Hold a floating coolant tube in the hollow shank of a tool holder: that is this nut's task, 2,000 times a year. From the datum, the bottom of the hole, an M18 x 1 thread begins after a 2 mm relief and ends 11.5 mm back at the floor of the shank's cavity, beyond which the drawbar's parts need the room. The tube is 12 mm outside, with a flange 14.8 mm wide and 2 mm thick, and needs about 0.2 mm of play. Between flange and datum lies an O-ring, 15 mm outside, to be squeezed to 1.6 mm and supported from outside against 80 bar. The tube pulls backward with 509 N. The fitter's tubular key has four lugs for 3 mm slots.

The nut fills the hole exactly: at 11.5 mm long it bottoms on the datum and ends flush with the cavity's floor. Bottoming sets the O-ring's squeeze, whatever the fitter's torque.

The front pocket is 15 mm wide and 3.6 mm deep, which is the 2 mm flange plus 1.6 mm for the ring. Its wall backs the ring against the coolant. Behind it a 12.2 mm bore gives the tube its play and leaves a shoulder for the flange. The 509 N on about 55 mm² makes only 9 MPa.

The pocket leaves 1.5 mm to the thread's outside diameter, so a strong steel is wanted. The nut is turned and threaded from 42CrMo4 and blackened. Four slots, 3 mm wide and 2 mm deep, are milled across the rear face, open to the cavity so that the key can enter.

The model, in OpenSCAD:

```openscad
// Coolant nut. z = 0 is its rear face, flush with the cavity's floor; its front face,
// at z = NUT_L, meets the bottom of the hole. CAVITY_Z and NUT_FLOOR are the depths of
// the cavity's floor and the hole's bottom from the holder's face that meets the spindle.

$fn = 96;

CHAMFER = 0.6;
CAVITY_Z = 10;
NUT_D = 18;
NUT_FLOOR = 21.5;
TUBE_D = 12;
TUBE_FLANGE_D = 14.8;
TUBE_FLANGE_T = 2;
ORING_ROOM = 1.6;
TUBE_PLAY = 0.2;
NUT_SLOT_W = 3;
NUT_SLOT_DEEP = 2;
NUT_L = NUT_FLOOR - CAVITY_Z;
NUT_BORE = TUBE_D + TUBE_PLAY;
NUT_POCKET_D = TUBE_FLANGE_D + TUBE_PLAY;
NUT_POCKET = TUBE_FLANGE_T + ORING_ROOM;
eps = 0.01;

// The outline of a cylinder with chamfered ends.
function rod(d, length, edge) = [
    [d / 2 - edge, 0],
    [d / 2, edge],
    [d / 2, length - edge],
    [d / 2 - edge, length]
];

NUT = rod(NUT_D, NUT_L, CHAMFER);

// An outline revolved about z, closed at the axis or at a through bore.
module turned(outline, bore = 0) {
    rotate_extrude()
        polygon(concat(
            [[bore / 2, outline[0][1]]],
            outline,
            [[bore / 2, outline[len(outline) - 1][1]]]
        ));
}

module nut() {
    difference() {
        turned(NUT, NUT_BORE);

        translate([0, 0, NUT_L - NUT_POCKET])
            cylinder(d = NUT_POCKET_D, h = NUT_POCKET + eps);

        // slots for the tube key
        for (a = [0 : 90 : 270])
            rotate([0, 0, a])
                translate([NUT_D / 4, -NUT_SLOT_W / 2, -eps])
                    cube([NUT_D / 2, NUT_SLOT_W, NUT_SLOT_DEEP + eps]);
    }
}

nut();
```
